A crane lifts our pond robot by three points. Two of them are this part, one on each side of the mast, 240 a year. Use the mast's centre line and the floor as datums.

The mast is an upright steel channel with its web facing outward. The web's flat outer face runs from 30 mm ahead of the centre line to 30 mm behind it, and is free between 300 and 420 mm above the floor. The sling's shackle has a 22 mm pin. To keep the load balanced, its hole must be 232 mm ahead of the centre line and 380 mm up. The head slides up and down inside the channel, so stay outside the web.

Each point must take 3 kN upward, with the sling leaning up to 7° toward the machine's middle. The part gets knocked, wetted and handled.

The hole is far ahead of the mast, so this is a cantilever, and its root decides the size. I cut it from 8 mm S235 plate by laser and weld it flat on the channel's web. The root is 56 mm long and 100 mm deep.

At the front of the root the lever is 202 mm: 3,000 × 202 / (8 × 100² / 6) = 45 MPa. The 7° lean adds 368 N sideways, and 368 × 202 / (100 × 8² / 6) = 70 MPa. Together that is about 115 MPa, half of yield.

The depth tapers to 60 mm at the eye, where the moment has gone. The 26 mm eye takes the pin with room to swing. A 30 mm outer radius leaves 17 mm of steel round it, or 3,000 / (2 × 17 × 8) = 11 MPa in shear. Tumbling breaks the edges for hands and slings.

CAD program (build123d, mm):

```python
"""Lifting lug, in side view: x runs rearward, with the mast's centre line at x = 762, and y runs up from the floor."""

from build123d import *

EYE_D = 26
LIFT_EYE = (530, 380)
LIFT_EYE_R = 30
LIFT_ROOT = ((732, 788), (310, 410))
PLATE_T = 8


def outline(points, plane=Plane.XY):
    """A polygon; a third number rounds that corner."""
    flat = [p[:2] for p in points]
    if sum(a[0] * b[1] - a[1] * b[0] for a, b in zip(flat, flat[1:] + flat[:1])) < 0:
        flat.reverse()
    with BuildSketch(plane) as sketch:
        Polygon(*flat, align=None)
        for p in points:
            if len(p) == 3:
                fillet(sketch.vertices().sort_by_distance(p[:2])[0], p[2])
    return sketch.sketch


def circles(points, d):
    with Locations(*points):
        Circle(d / 2, mode=Mode.SUBTRACT)


(y, z), ((front, back), (low, high)) = LIFT_EYE, LIFT_ROOT
with BuildPart() as lug:
    with BuildSketch():
        add(outline([(back, low, 5), (back, high, 5), (y, z + LIFT_EYE_R), (y, z - LIFT_EYE_R), (front, low, 40)]))
        with Locations(LIFT_EYE):
            Circle(LIFT_EYE_R)
        circles([LIFT_EYE], EYE_D)
    extrude(amount=PLATE_T)

result = lug.part
```
